- Closes the joint between a centrifuge rotor's steel hub and its aluminium floor against spilled sample, and marks the rotor, by its red colour, as aerosol-tight.
- Datum: the floor's top face, on the rotor's axis.
- Outside it: a bore in the floor, 37.5 mm in diameter.
- Inside it: a step of the hub, 33.2 mm in diameter.
- Under it: the hub's flange, 2 mm below the floor. The top must lie flush.
- Pressed in from above by hand; nothing holds it down afterwards.
- Spins at 13,100 rpm; -9 °C in use, 121 °C steam in the autoclave; detergent and 70% ethanol.
- 1,000 needed a year.

The groove is 2.15 mm wide and 2 mm deep, and the ring has to seal and stay put by its own squeeze. Silicone takes the steam and the cold, and can be moulded in red.

A plain section of the groove's size would have no squeeze. I give each side a bead 0.2 mm high at mid-height. The ring is then 2.55 mm wide across the beads and is squeezed by 16%. From the beads the section narrows towards the bottom, by 0.7 mm a side, so it finds its way into the groove. The top is flat and flush.

It is compression moulded. The mould parts at the beads, which puts the flash inside the groove and out of sight.

The part in FreeCAD (millimetres):

```python
"""Red ring. Z = 0 is its underside, on the hub's flange, 2 mm below the floor's top face."""

import FreeCAD as App
import Part
from FreeCAD import Vector

EDGE = 0.5
RED_D = 37.5
RED_BORE = 33.2
RED_H, RED_BEAD = 2, 0.2  # a bead on each side is squeezed between hub and body


def turned(corners):
    """A half section revolved about Z; each corner is (r, z)."""
    points = [Vector(r, 0, z) for r, z in corners]
    section = Part.Face(Part.makePolygon(points + points[:1]))
    return section.revolve(Vector(0, 0, 0), Vector(0, 0, 1), 360)


inner, outer = RED_BORE / 2, RED_D / 2

result = turned([(inner + EDGE, 0), (outer - EDGE, 0), (outer + RED_BEAD, RED_H / 2), (outer, RED_H), (inner, RED_H), (inner - RED_BEAD, RED_H / 2)])
Part.show(result)
```
